The base stands a six-axis robot arm on its pedestal and passes its cables. 1,000 a year. Millimetres: z from the floor, x forwards from the turning axis.

1. Pedestal: four M16 anchors, 260 square; Ø10 pins at (138, ±95).
2. Gear output: Ø140, seat z 187, 24 M8 on Ø119 from below, 1,400 N m tilt. The column side turns above z 187 at radius 85–103, above z 250 out to radius 130, above z 260 farther out.
3. Cable tube Ø46: flange z 160, four M5 on Ø66.
4. Rear stop: 65 kN at radius 178, z 244. The lug sweeps radius 164–194 above z 229.
5. Connector box: face x −150, width 198, z 20–222; M5 at y 0, ±87, z 32 and y ±87, z 210. Board: M3 at y 0, ±68, z 168 and 209.
6. Bottom cover Ø292 × 3, M4 on Ø282.
7. Cable clamp (−106, 0, 40); earth bar (−92, ±52, 160).
8. Front oil drain z 30; gauge pin radius 165, z 254; IP54.
9. Gear's oil outlet: M6 from below at (32.5, 0, 160). Site earth: M4 at (−132, 110.5, 40). Caps: M8 at (−136, ±96, 218). Flank screws: M4 at (−108, ±107.5, 213).

The stop settles the material. Under 65 kN the block has to bend before it breaks, so I choose ductile iron. Sand casting gives the closed drum and its inner rooms in one piece, and only the seats are milled.

The drum has walls of about 12 mm on a foot 312 mm square and 16 thick. Across it lies a shelf that carries the gear, 27 mm thick under it and 14 mm from there to the wall. A tilt of 1,400 N m pulls the worst of the 24 screws with 4 × 1,400 / (24 × 0.119) = 2 kN, which is little for an M8.

The stop block is 22 mm wide. Its root flares to 58 mm at x −152 and ends at x −162, where its corners lie 1.3 mm inside the lug's sweep.

A window of 156 × 106 mm opens to the connector box for the cables. The bottom cover sits in a recess 8 mm deep with an O-ring groove, so it stays 5 mm clear of the pedestal. A drilled boss inside the front wall takes the oil drain.

CAD program (CadQuery, mm):

```python
"""Base."""

import math
import cadquery as cq

FOOT = 312
FOOT_T = 16
FOOT_R = 28
ANCHOR_PITCH = 260
ANCHOR_D = 18
DRUM_R, DRUM_BAND_Z, DRUM_TOP, DRUM_WALL = 154, 234, 257, 12
REAR_X = -150
BOX_W = 198
BOX_Z1 = 222
BLOCK_Z = BOX_Z1 + 2
STOP_R, STOP_Z, STOP_HALF, STOP_TOP = 178, 244, 11, 254
LUG_IN = STOP_R - 14
SHOULDER_Y, SHOULDER_DRAFT = 111, 1
FLOOR_D, FLOOR_RECESS, FLOOR_RING, FLOOR_OPENING = 292, 8, 265, 252  # the cover under the cable room
A1_FACE = 236
OUTPUT_T = 49
CORD, GROOVE_W, GROOVE_DEPTH = 2, 3, 1.5
PITCH = {3: 0.5, 4: 0.7, 5: 0.8, 6: 1, 8: 1.25, 10: 1.5}
X, Z = (1, 0, 0), (0, 0, 1)
REAR, DOWN = (-1, 0, 0), (0, 0, -1)


def polar(radius, angle, centre=(0, 0)):
    return (centre[0] + radius * math.cos(math.radians(angle)), centre[1] + radius * math.sin(math.radians(angle)))


def circle_of(z, radius, count, start=0):
    """Points on a bolt circle, evenly spaced."""
    return [(*polar(radius, start + 360 * k / count), z) for k in range(count)]


def outline(points, radius=0):
    """A polygon with round corners."""
    sketch = cq.Sketch().polygon([*points, points[0]])
    return sketch.vertices().fillet(radius).reset() if radius else sketch


def oblong(u0, u1, v0, v1, radius=0):
    return outline([(u0, v0), (u1, v0), (u1, v1), (u0, v1)], radius)


def level(z):
    return cq.Workplane("XY", origin=(0, 0, z))


def front(x):
    """Workplane with y across and z up."""
    return cq.Workplane("YZ", origin=(x, 0, 0))


def turned(profile):
    """Revolves (radius, height) corners about the Z axis; a third number rounds that corner."""
    section = outline([p[:2] for p in profile])
    for r, h, radius in (p for p in profile if len(p) == 3):
        section = section.vertices(cq.NearestToPointSelector((r, h, 0))).fillet(radius).reset()
    return cq.Workplane("XZ").placeSketch(section).revolve(360, (0, 0, 0), (0, 1, 0))


def drill(points, way, d, depth, lead=0, core=0, core_depth=0):
    """Like holes that start at points on a face looking along way; core is the radius of a deeper pilot hole."""
    r = d / 2
    section = [(0, 0), (r + lead, 0), *([(r, -lead)] if lead else []), (r, -depth)]
    if core:
        section += [(core, -depth), (core, -core_depth), (0, -core_depth - core * math.tan(math.radians(20)))]
    else:
        section += [(0, -depth)]
    tool = cq.Workplane("XZ").polyline(section).close().revolve(360, (0, 0, 0), (0, 1, 0)).val()
    return cq.Compound.makeCompound([tool.moved(cq.Location(cq.Plane(p, normal=way))) for p in points])


def tap(points, way, d, depth, fine=0, drilled=0):
    pitch = fine or PITCH[d]
    return drill(points, way, d, depth, core=(d - pitch) / 2, core_depth=drilled or depth + 2 * pitch)


PILOT = 3
OUTPUT_RING = 76
OUTPUT_D = 140
TUBE_D = 45
SHELF_Z = A1_FACE - OUTPUT_T - 27
BOX_BOLTS = [(REAR_X, y, z) for y, z in ((-87, 32), (0, 32), (87, 32), (-87, 210), (87, 210))]
LEDGE_Z = 40
BUNDLE_BOLTS = [polar(y, 35 + 90, (-106, 0)) for y in (-22, 22)]  # the clamp is turned by 35 degrees, towards the loose turn of the cables under the shelf
BOARD_HOLES = [(REAR_X, y, 182 + z) for y in (-68, 0, 68) for z in (-14, 27)]


def flank(hand):
    """The direction in which a drafted side of the rear block looks."""
    draft = math.radians(SHOULDER_DRAFT)
    return (0, hand * math.cos(draft), math.sin(draft))


def on_flank(x, hand, z):
    """A point on a drafted side of the base's rear block."""
    return (x, hand * (SHOULDER_Y - (z - 10) * math.tan(math.radians(SHOULDER_DRAFT))), z)


BAR_X = -92
BAR_HALF = 52
BAR_BOLTS = [(BAR_X, y) for y in (-BAR_HALF, BAR_HALF)]
LAND_D = 14
LAND_DEPTH = 0.8
A1_GAUGE_R = 165
NOTCH_LENGTH, NOTCH_DEPTH = 7, 1.5
A1_SUMP, A1_DRAIN, DRAIN_WALL = (32.5, 0, SHELF_Z), (DRUM_R - 0.3, 0, 30), 20
SHOULDER_CAPS = [(-136, y) for y in (-96, 96)]
CAP_Z = BOX_Z1 - 4

blend = turned([
    (0, FOOT_T), (DRUM_R + 11, FOOT_T), (DRUM_R + 11, FOOT_T + 0.2),
    (DRUM_R - 0.5, FOOT_T + 0.2, 11), (DRUM_R - 1.5, FOOT_T + 14), (0, FOOT_T + 14),
]).intersect(level(FOOT_T).rect(FOOT - 10, FOOT - 10).extrude(20, taper=10))

drum = turned([
    (0, 10), (DRUM_R, 10), (DRUM_R - 4, DRUM_BAND_Z), (DRUM_R - 5, DRUM_BAND_Z + 1),
    (DRUM_R - 5.5, DRUM_TOP - 1.5), (DRUM_R - 7, DRUM_TOP), (0, DRUM_TOP),
])

skin = (
    level(0)
    .placeSketch(oblong(-FOOT / 2, FOOT / 2, -FOOT / 2, FOOT / 2, FOOT_R))
    .extrude(FOOT_T, taper=3)
    .faces(">Z").edges().fillet(4)
    .union(drum)
    .union(blend)
    .union(level(10).placeSketch(oblong(REAR_X, -80, -SHOULDER_Y, SHOULDER_Y, 8)).extrude(BOX_Z1 - 8, taper=SHOULDER_DRAFT))
    .union(front(REAR_X).placeSketch(oblong(-BOX_W / 2 - 2, BOX_W / 2 + 2, 12, BOX_Z1 + 1, 8)).extrude(10))
    .cut(front(REAR_X - 10).placeSketch(oblong(-110, 110, FOOT_T, BOX_Z1 + 2)).extrude(10))
)

# Stop block of A1; its root spreads into the drum, inside the circle that the lug sweeps
stop = outline([(-140, BLOCK_Z), (-STOP_R, BLOCK_Z), (-STOP_R - 13, BLOCK_Z + 6), (-STOP_R - 13, STOP_TOP), (-140, STOP_TOP)], 3)
tip_x, tip_half = 2 - LUG_IN, STOP_HALF + 4
root = (
    level(BLOCK_Z)
    .moveTo(-128, -72)
    .threePointArc((-152, -29), (tip_x, -tip_half))
    .lineTo(tip_x, tip_half)
    .threePointArc((-152, 29), (-128, 72))
    .close()
    .extrude(STOP_TOP - BLOCK_Z)
)
skin = skin.union(cq.Workplane("XZ", origin=(0, STOP_HALF, 0)).placeSketch(stop).extrude(2 * STOP_HALF)).union(root)

# The room under the shelf with its window to the connector box, and the room of the A1 reducer
inside = DRUM_R - DRUM_WALL
lower = (
    turned([
        (0, -10), (FLOOR_OPENING / 2, -10), (FLOOR_OPENING / 2, 14, 4), (inside, 26, 6),
        (inside - 3, SHELF_Z + 3, 8), (78, SHELF_Z + 3), (74, SHELF_Z - 2), (0, SHELF_Z - 2),
    ])
    .cut(level(LEDGE_Z - 12).placeSketch(oblong(-170, -86, -34, 34, 8)).extrude(12))
    .cut(level(SHELF_Z - 2).pushPoints(BAR_BOLTS).circle(7).extrude(12))
    .cut(cq.Workplane("YZ", origin=(A1_DRAIN[0] - DRAIN_WALL, 0, A1_DRAIN[2])).circle(10).extrude(DRAIN_WALL))
    .union(front(REAR_X - 80).placeSketch(oblong(-78, 78, LEDGE_Z, 146, 14)).extrude(140))
)

hub = A1_FACE - OUTPUT_T + PILOT
upper = turned([
    (0, hub), (78, hub), (84, SHELF_Z + 17, 5), (inside - 4, SHELF_Z + 17, 8),
    (inside - 5, DRUM_TOP + 10), (0, DRUM_TOP + 10),
]).cut(
    level(SHELF_Z)
    .placeSketch(outline([(-150, -75), (-112, -75), (-118, 0), (-112, 75), (-150, 75)]))
    .extrude(STOP_Z + 2 - SHELF_Z, taper=2)
)  # backing of the stop block

ANCHORS = [(x * ANCHOR_PITCH / 2, y * ANCHOR_PITCH / 2) for x in (-1, 1) for y in (-1, 1)]
BASE_CUTS = [
    drill([(x, y, 0) for x, y in ANCHORS], DOWN, ANCHOR_D, FOOT_T),
    drill([(138, y, 0) for y in (-95, 95)], DOWN, 10, 8, lead=0.5, core=4.9, core_depth=9),  # locating pins
    drill([(0, 0, 0)], DOWN, FLOOR_D + 1, FLOOR_RECESS),
    tap(circle_of(FLOOR_RECESS, FLOOR_D / 2 - 5, 8, 22.5), DOWN, 4, 9),
    drill([(0, 0, SHELF_Z - 2)], DOWN, 138, 2),
    drill([(x, y, LEDGE_Z - 12) for x, y in BUNDLE_BOLTS], DOWN, 9.5, 2),
    drill([(x, y, LEDGE_Z - 10) for x, y in BUNDLE_BOLTS], DOWN, 5.5, 10),
    drill([(x, y, SHELF_Z - 2) for x, y in BAR_BOLTS], DOWN, 16, 2),
    drill([(0, 0, hub)], Z, OUTPUT_D, PILOT, lead=0.5),
    drill([(0, 0, A1_FACE - OUTPUT_T)], Z, OUTPUT_RING - 4, 2),
    tap([A1_SUMP], DOWN, 6, 8, drilled=26),  # oil sump
    drill([(0, 0, A1_FACE - OUTPUT_T - 2)], Z, TUBE_D + 1, 25),
    drill([(0, 0, SHELF_Z)], DOWN, TUBE_D + 6.4, 1.5),
    drill(circle_of(SHELF_Z, 59.5, 24), DOWN, 9, 27),
    tap(circle_of(SHELF_Z, 33, 4, 45), DOWN, 5, 12),
    tap([(x, y, SHELF_Z) for x, y in BAR_BOLTS], DOWN, 5, 10),
    tap(BOX_BOLTS, REAR, 5, 12),
    tap(BOARD_HOLES, REAR, 3, 9),
    drill([(x, y, CAP_Z + 7) for x, y in SHOULDER_CAPS], Z, 18, 7),
    tap([(x, y, CAP_Z) for x, y in SHOULDER_CAPS], Z, 8, 10),
    drill([(-A1_GAUGE_R, 0, STOP_TOP + 1)], Z, LAND_D, LAND_DEPTH + 1),  # the spot face round the notch
    tap([A1_DRAIN], X, 10, DRAIN_WALL + 2.5, fine=1),
    tap([on_flank(-132, 1, 40)], flank(1), 4, 9),
    *[tap([on_flank(-108, hand, 213)], flank(hand), 4, 8) for hand in (1, -1)],
]

base = skin.cut(lower).cut(upper)
for holes in BASE_CUTS:
    base = base.cut(holes)

groove = (
    level(FLOOR_RECESS)
    .circle((FLOOR_RING + CORD + GROOVE_W) / 2)
    .circle((FLOOR_RING + CORD - GROOVE_W) / 2)
    .extrude(GROOVE_DEPTH)
)
base = base.cut(groove)

# A V-groove of 90 degrees
mouth = 2 * NOTCH_DEPTH + 0.4
notch = (
    cq.Workplane("XY", origin=(-A1_GAUGE_R, 0, STOP_TOP - LAND_DEPTH + 0.2))
    .slot2D(NOTCH_LENGTH + mouth, mouth)
    .extrude(-NOTCH_DEPTH - 0.15, taper=45)
)
base = base.cut(notch)

result = base
```
